This block stands on the deck of a towing scooter's thruster pod and carries the thread by which the pod hangs from its carrier. Origin: rear thumb-screw axis, on the floor of the deck's well; y forward, z up.

- Well: round-ended, 152.3 × 38.3 at its floor, centred at y 55, 4 to 7 deep. Its 3 mm floor has 3.2 mm holes at x ±9.5, y 30 and x ±7.5, y 118, for 2.9 × 13 tapping screws from below.
- Carrier bar: rests at z 17.5, 146 × 33. M6 thumb screws at y 0 and 91 reach 8.5 below it, into bought inserts 9.5 long for an 8.0 hole.
- The bar has a slot at y −11, 10.4 × 2.2 at its narrowest and 5.5 deep in all, for a key against reversed fitting.
- Thrust: 70 N forward, 38 below the well's floor.
- Leave room inside for buoyancy foam.
- Floods with seawater; 3,000 needed yearly.

The well's end bears the 70 N, so the screws only hold the block down. The tipping moment about the bar's face is 70 × 55.5 = 3.9 N·m, or 43 N on the rear insert.

I mould it in PC-ABS as an open-bottomed shell with 3 mm walls, which leaves the inside free for foam. At its foot it measures 152 × 38, so it has 0.15 mm all round in the well, and it narrows by 1° upward to leave the mould.

Each insert sits in a boss of 14.4 mm, with 3.2 mm of plastic round the 8.0 hole. The hole is 11.5 deep, so the plastic that the hot insert displaces has somewhere to go. Ribs of 1.8 mm tie these bosses to the side walls. Four slimmer bosses run down to the well's floor, and the screws bite 10 mm into them. A tongue of 9.9 × 2, standing 4.9 high, enters the bar's slot.

The model, in build123d:

```python
"""Seat. The origin here lies on the line of thrust, 162 mm behind the brief's origin and 38 mm below it."""

import math
from build123d import *

SIDES = (1, -1)
Y = Vector(0, 1, 0)
Z = Vector(0, 0, 1)
DRAFT = 0.6
PILOT = 2.3
BOSS = 6.4
SEAT_Y = 217
SEAT_SIZE = (152, 38)
SEAT_Z = (38, 55.5)
SEAT_WALL = 3
SEAT_SCREWS = [(s * x, y) for s in SIDES for x, y in ((9.5, 192), (7.5, 280))]
THUMB_Y, SEAT_INSERT = (162, 253), (8, 9.5)  # hole and length of a heat-set insert M6
BAR_TOP = 61
BAR_SLOT_Y = 151


def slope(degrees):
    return math.tan(math.radians(degrees))


def peg(at, way, d, length, draft=DRAFT):
    """A boss or core pin that is d across at its root and narrows along its way."""
    plane = Plane(at, z_dir=way)
    return Solid.make_cone(d / 2, d / 2 - length * slope(draft), length, plane) if draft else Solid.make_cylinder(d / 2, length, plane)


def pad(xs, ys, zs, way, draft=DRAFT):
    """A rib or block that narrows along its way."""
    spans, k = [sorted(v) for v in (xs, ys, zs)], [abs(v) for v in way].index(1)
    ends = spans[k][::int(tuple(way)[k])]
    (i, j), wires = [n for n in range(3) if n != k], []
    for level, inset in zip(ends, (0, abs(ends[1] - ends[0]) * slope(draft))):
        corners = [{k: level, i: spans[i][a] + inset * (1 - 2 * a), j: spans[j][b] + inset * (1 - 2 * b)} for a, b in ((0, 0), (1, 0), (1, 1), (0, 1))]
        wires.append(Wire.make_polygon([(c[0], c[1], c[2]) for c in corners]))
    return Solid.make_loft(wires, ruled=True)


def stadium(x, y, size, z0, z1, draft=1.0, grow=0.0):
    """A round-ended block along y that narrows from z0 to z1."""
    with BuildPart() as block:
        for z, g in ((z0, grow), (z1, grow - abs(z1 - z0) * slope(draft))):
            with BuildSketch(Plane.XY.offset(z)), Locations((x, y)):
                SlotOverall(size[0] + 2 * g, size[1] + 2 * g, rotation=90)
        loft(ruled=True)
    return block.part


foot, top = SEAT_Z
with BuildPart() as seat:
    add(stadium(0, SEAT_Y, SEAT_SIZE, foot, top))
    fillet(seat.edges().group_by(Axis.Z)[-1], 3)
    add(stadium(0, SEAT_Y, SEAT_SIZE, foot, top - SEAT_WALL, grow=-SEAT_WALL), mode=Mode.SUBTRACT)
    for x, y in SEAT_SCREWS:
        add(peg((x, y, top - 1), -Z, BOSS + 0.3, top - 1 - foot))
        add(peg((x, y, foot), Z, PILOT + 0.1, 13), mode=Mode.SUBTRACT)
    for y in THUMB_Y:
        add(peg((0, y, top - 1), -Z, 14.4, 13))
        add(pad((-17.5, 17.5), (y - 0.9, y + 0.9), (top - 11, top - 2), -Z))
        add(peg((0, y, top), -Z, SEAT_INSERT[0], 11.5, 0.52), mode=Mode.SUBTRACT)
    add(stadium(0, 0, (9.9, 2), top, BAR_TOP - 0.6).rotate(Axis.Z, 90).translate(Y * BAR_SLOT_Y))  # stands in the bar's slot, so that the pod fits one way round

result = seat.part
```
